Dust that gets under a small swing table must be kept from the bearing below. Design a wiper for the gap round the table's hub, with as little drag as possible, since the drive gives only 0.69 N m.

Interfaces, with heights from the shoulder that holds the wiper, positive outward:
- hub: aluminium, 23 mm in diameter, swinging up to 190° at a mean speed of up to 1,290°/s;
- fixed seat: 29 mm bore, from 0 down to −1.4, where the bearing begins;
- shoulder: 28 mm bore, 0.6 mm thick;
- table underside at +1.1, which must not be touched.

There is no pressure across it. It works dry or lightly greased at 5 to 60 °C, in any attitude. The yearly need is 3,000.

With no pressure to hold, a light lip is enough, and nitrile suits the temperature and any grease. The ring is compression moulded, with its partings at the end face and the shoulder.

Its body is 29.36 mm outside, so the 29 mm seat grips it without glue. At 1.2 mm thick it sits against the shoulder and stays 0.2 mm clear of the bearing.

Drag decides the inner shape. A solid ring squeezed on the hub would press hard, so a slanted lip, 0.5 mm wide at its end, rises from the body toward the hub. Its tip is 22.7 mm in diameter, only 0.15 mm interference on the radius, and it bends to take this up. The lip leans outward, so its edge meets dust first. It ends 0.6 mm above the shoulder, 0.5 mm below the table.

CAD program (FreeCAD, mm):

```python
"""Scraper. Z = 0 is the body's end face on the bearing's side and Z points outward, to the table, so the shoulder is at Z = 1.2."""

import FreeCAD as App
import Part
from FreeCAD import Vector

abutment_d = 23
rebate_d = 29
scraper_h, scraper_squeeze = 1.2, 0.18
scraper_lip_w, scraper_lip_len, scraper_rise, scraper_flex = 0.7, 1.7, 0.6, 0.15  # a slanted lip that bends, for little drag
scraper_od = rebate_d + 2 * scraper_squeeze
scraper_root, scraper_tip, scraper_top = abutment_d / 2 + scraper_lip_len, abutment_d / 2 - scraper_flex, scraper_h + scraper_rise
scraper_bore = [(scraper_tip + 0.2, scraper_top), (scraper_tip, scraper_top - 0.5), (scraper_root, 0)]
scraper_section = [(scraper_od / 2, 0), (scraper_od / 2, scraper_h), (scraper_root - 0.2, scraper_h), (scraper_tip + scraper_lip_w, scraper_top), *scraper_bore]


def half_section(outline):
    """The sketch of a turned outline, in the XZ plane."""
    points = [Vector(r, 0, z) for r, z in outline]
    return Part.Face(Part.makePolygon(points + points[:1]))


scraper = half_section(scraper_section).revolve(Vector(0, 0, 0), Vector(0, 0, 1), 360)

result = scraper
Part.show(result)
```
